- End stop for the tilt of a router's spindle, for when the control fails.
- It sits on the flat face of an aluminium arm. Datum: the tilt axis, y up.
- Fixing: two M8 threads in the arm, at y = 85 and 103.
- Directly below is a reducer flange of 73.5 mm radius.
- A plate that turns with the spindle passes over the stop, 22 mm off the arm's face.
- Two 12 mm pins turn with the spindle, 88 mm from the axis, each 125° from straight up when the cutter points down. One comes from each side.
- They must meet rubber buffers end on, a little past 100° of tilt. The buffers are 15 mm wide and 10 mm long with M4 studs; their axis is 11 mm off the arm's face.
- Tilt torque at peak: 240 N m.
- Yearly need: 25.

The buffers push 82 mm above the axis, so 240 N m becomes 2.9 kN, and the block is steel. It is sawn from 19.05 x 38.1 mm flat bar to 36 mm and needs only holes.

That length sets the stop angle. Half of it plus buffer and pin radius is 18 + 10 + 6 = 34 mm; on the pins' 88 mm radius this is 22.7°, so they meet the buffers at 125 - 22.7 = 102.3°.

The buffers' axis lies 7.5 mm above the block's lower edge, which clears the reducer's flange by 1 mm. Their M4 threads go into the two sawn ends.

The push lies 3 mm below the lower screw, so that M8 takes more than the push itself, about 3.4 kN or 93 MPa. Both heads are sunk 9 mm, so nothing stands above the bar's 19.05 mm, and the plate that turns past clears it by 2.95 mm.

CAD program (CadQuery, mm):

```python
"""B stop block. The stop pins press its two buffers end on. Origin: on the arm's face, 82 mm above the tilt axis and level with the buffers; y points up, z off the arm"""

import cadquery as cq

BAR_19 = 19.05
PITCH = {3: 0.5, 4: 0.7, 5: 0.8, 6: 1, 8: 1.25, 10: 1.5, 12: 1.75, 14: 2, 24: 3}
CORE = {3: 2.5, 4: 3.3, 5: 4.2, 6: 5, 8: 6.8, 10: 8.5, 12: 10.2, 14: 12, 24: 21}
CLEAR = {3: 3.2, 4: 4.5, 5: 5.5, 6: 6.6, 8: 9, 10: 11, 12: 13.5}
SUNK = {4: 8.5, 5: 9.5, 6: 11, 8: 14.5, 10: 17.5, 12: 20}
BUFFER_15 = (15, 10, 4, 5)
B_BUFFER_Z = 11
B_STOP_BLOCK = (36, 38.1)
B_STOP_SCREWS = ((0, 3), (0, 21))


def tap(body, d, depth, face, origin):
    """Blind threads, drilled three pitches deeper."""
    return (
        body.faces(face)
        .workplane(origin=origin)
        .cboreHole(CORE[d], d, depth, depth + 3 * PITCH[d])
    )


(length, width), edge = B_STOP_BLOCK, BUFFER_15[0] / 2
block = (
    cq.Workplane("XY", origin=(0, -edge, 0))
    .box(length, width, BAR_19, centered=(True, False, False))
    .faces(">Z")
    .workplane(origin=(0, 0, BAR_19))
    .pushPoints(B_STOP_SCREWS)
    .cboreHole(CLEAR[8], SUNK[8], 9)
)
for side in ("<X", ">X"):
    block = tap(block, 4, 6, side, (0, 0, B_BUFFER_Z))

result = block
```
